For storage, a desk punch's sprung handle has to stay down. This part swings up by finger and props the handle's tail from below.

Datum: the rivet it turns on, whose tail is 4 mm in diameter, just inside a bracket's side wall. "Out" is toward the bracket's open end, 12 mm away.
- Propped, the tail's end edge is 4.5 out and 22 up. Its underside rises inward from there at about 12°.
- Pressing the handle lifts the tail a further 3 mm, to let the latch in or out.
- The tail pushes down with up to 130 N and must not throw the latch out.
- Released, it hangs out of the open end, where a finger finds it, and rests on the deck 22.5 below.
- It shows, and is handled with bare fingers.
- Quantity: 200,000 a year.

A flat lever does all of this, so it is one blank of 1.5 mm DC01, tumbled to take off the burrs and nickel-plated because fingers touch it. The load is small: 130 N on a 4 mm rivet through 1.5 mm sheet is 22 MPa of bearing.

The hub has a 4.1 mm hole for the rivet. About 23 mm from it a lobe runs into a hollow shoulder. When the handle is let go, the tail sits on the lobe, just inside the shoulder. Because the tail's underside slopes, any outward swing moves the contact inward along the lobe, where the push turns the latch back in. The other way, the shoulder meets the tail's end.

Beyond the shoulder a finger tab reaches about 33 mm from the rivet, so it stands clear of the bracket's open end when released. The tab's heel is cut flat at 22.5 mm below the hole, where it rests on the deck. All outer corners are rounded for the fingers and the blanking die.

CAD program (FreeCAD, mm):

```python
"""Latch, laid flat and turned as it hangs when released: the rivet's axis is the origin, out is -X and up is +Y.

DECK_Z and LATCH_Z are the heights of the deck and the rivet above the desk.
"""

import math

import FreeCAD as App
import Part
from FreeCAD import Vector

DECK_Z = 15.5
LATCH_Z = 38
LATCH_T = 1.5
LATCH_HUB_R = 5
TENON_HOLE = 4.1
HEEL_Z = DECK_Z - LATCH_Z  # the finger tab's heel rests on the deck
LATCH = [  # x, y, radius
    (7.5, -2.5, LATCH_HUB_R), (4, 7, LATCH_HUB_R),  # hub
    (-12, -1, 1), (-15.5, 1.5, 1), (-22, 0, 3), (-25, -2, 2), (-22, -8.5, 15), (-16.6, -15.6, 0.8),  # shoulder and lobe
    (-21.8, -19.3, 2), (-21.5, -25.5, 1.5), (-18, -24.5, 1), (-16.5, HEEL_Z, 1), (-13, HEEL_Z, 0.5), (-13, -17, 2),  # finger tab
]


def rounded(points):
    """A polygon of (u, v, corner radius)."""
    corners = [Vector(u, v, 0) for u, v, _ in points]
    arcs = []
    for i, (_, _, radius) in enumerate(points):
        corner = corners[i]
        to_previous = (corners[i - 1] - corner).normalize()
        to_next = (corners[(i + 1) % len(corners)] - corner).normalize()
        inward = (to_previous + to_next).normalize()
        half = to_previous.getAngle(to_next) / 2
        setback = radius / math.tan(half)
        arcs.append((
            corner + to_previous * setback,
            corner + inward * (radius / math.sin(half) - radius),
            corner + to_next * setback,
        ))
    edges = []
    for i, (start, middle, end) in enumerate(arcs):
        edges.append(Part.LineSegment(arcs[i - 1][2], start).toShape())
        edges.append(Part.Arc(start, middle, end).toShape())
    return Part.Wire(edges)


latch = Part.Face(rounded(LATCH)).extrude(Vector(0, 0, LATCH_T))
latch = latch.cut(Part.makeCylinder(TENON_HOLE / 2, LATCH_T))

result = latch
Part.show(result)
```
